- Softens the end stop of a robot's base axis, in both directions of turning.
- Datum: axis of the stop pin. The robot's axis is parallel to it, 126 mm away in +x; z = 0 is the top of the pin's block.
- Pin: 16 mm across, top at z = 26, where a screwed-on 20 mm washer holds the buffer down.
- Block: two ledges carry the buffer, from 8.5 to 11 mm on either side of the pin in x.
- Striker: a radial lug 20 mm wide, reaching 131 mm from the robot's axis, underside at z = 2. It must land flat when its centreline is 9.5° from the pin, on either side.
- Force: 390 Nm of drive torque, so 3.1 kN.
- Dust and splashes. 1,500 a year.

The lug arrives at an angle, so a round sleeve would meet it on a line. I make a wedge instead: 22 mm long to cover both ledges, 25.6 mm wide at the far end and 18.2 mm at the end nearer the robot's axis. Both flanks then lie parallel to the lug's face at 9.5°.

Polyurethane of 95 Shore A is tough enough for repeated contact, and injection moulding gives the wedge and bore in one shot. Outside and bore have 0.5° of draft.

The bore runs from 15.4 to 15.9 mm, so it grips the 16 mm pin over its whole height. The buffer is 26.5 mm high in a 26 mm gap, and the washer squeezes it by 0.5 mm. About 2.9 mm of material lies between bore and flank. That cushions the drive's push; it will not absorb a full-speed impact, which is left to the pin.

CAD program (CadQuery, mm):

```python
"""A1 buffer."""

import math
import cadquery as cq

STOP_X = -126
STOP_LENGTH = 22
STOP_FOOT = 226
STOP_TOP = 252
STOP_ANGLE = 9.5
STOP_PIN = 16
LUG_HALF = 10


def slope(angle):
    return math.tan(math.radians(angle))


def buffer_half(x):
    """Where the lug's face lies when it meets the A1 buffer."""
    return round(-(STOP_X + x) * slope(STOP_ANGLE) - LUG_HALF / math.cos(math.radians(STOP_ANGLE)), 1)


A1_BUFFER = [(u * STOP_LENGTH / 2, v * buffer_half(u * STOP_LENGTH / 2)) for u, v in ((-1, -1), (1, -1), (1, 1), (-1, 1))]
A1_BUFFER_HEIGHT, A1_BUFFER_BORE = STOP_TOP - STOP_FOOT + 0.5, STOP_PIN - 0.6  # it grips the pin, and the washer squeezes it

outline = cq.Sketch().polygon(A1_BUFFER + A1_BUFFER[:1]).vertices().fillet(3)

buffer = (
    cq.Workplane("XY")
    .placeSketch(outline)
    .extrude(A1_BUFFER_HEIGHT, taper=0.5)
)

# the bore is narrowest at the top
bore = (
    cq.Workplane("XY")
    .circle(A1_BUFFER_BORE / 2 + A1_BUFFER_HEIGHT * slope(0.5))
    .extrude(A1_BUFFER_HEIGHT, taper=0.5)
)

result = buffer.cut(bore)
```
